- Carries twelve magnets round a motor's stator and closes their magnetic circuit on the outside.
- Datum: the shoulder of the rotor's front piece; distances run backward.
- Front piece: 23.96 mm spigot, 6.5 mm long, bonded with epoxy.
- Magnets: 4.9 mm wide and 18 mm long, from 5 to 23 mm, outer faces at radius 11.98 mm. The field at their faces is about 0.85 T.
- A propeller hub slides over the outside. Its bore is 26.8 mm at the front and wider behind; it needs 0.1 mm of play a side.
- A fixed flange stands at 25.2 mm.
- Turns at up to 14,000 rpm, flooded with sea water.
- 4,000 a year.

This piece must be magnetic, which rules out 316. Plain steel would rust fast at any scratch, so I take ferritic stainless 430. It still pits in the sea, and gets 0.1 mm of epoxy powder wherever bonding epoxy doesn't cover it.

Coating and play leave 26.4 mm for the outside. With a 24 mm bore the wall is 1.2 mm. Half a magnet's flux passes through it: 2.45 × 0.85 / 1.2 = 1.7 T, more than the 1.5 T or so at which this steel saturates. Some flux therefore strays outside the ring, and the motor gives less torque per ampere and runs faster per volt than 0.85 T promises. Measure the first rotor's voltage at a known speed, and settle the winding's turns by it. A thicker wall would carry the flux better, but the hub leaves no room.

The ring is 24.5 mm long, so it covers the magnets and stays 0.7 mm off the flange, or 0.6 mm once its end is coated. It is turned from tube, with bore and seating end cut in one chucking so that it runs true. Both ends of the bore have a short lead-in.

The model, in FreeCAD:

```python
"""Rotor ring."""

import FreeCAD as App
import Part
from FreeCAD import Vector

RING_D = 26.4
RING_BORE_D = 24
RING_LENGTH = 24.5
RING_LEAD_IN = 0.5
BREAK = 0.3  # chamfer on the outside edge at the rear


def turned(*points):
    """A solid of revolution about Z through (radius, z) corners."""
    corners = [Vector(radius, 0, z) for radius, z in points]
    profile = Part.Face(Part.makePolygon(corners + corners[:1]))
    return profile.revolve(Vector(0, 0, 0), Vector(0, 0, 1), 360)


def make_rotor_ring():
    r, bore, mouth = RING_D / 2, RING_BORE_D / 2, RING_BORE_D / 2 + 0.2
    return turned(
        (mouth, 0),
        (r, 0),
        (r, RING_LENGTH - BREAK),
        (r - BREAK, RING_LENGTH),
        (mouth, RING_LENGTH),
        (bore, RING_LENGTH - RING_LEAD_IN),
        (bore, RING_LEAD_IN),
    )


result = make_rotor_ring()
Part.show(result)
```
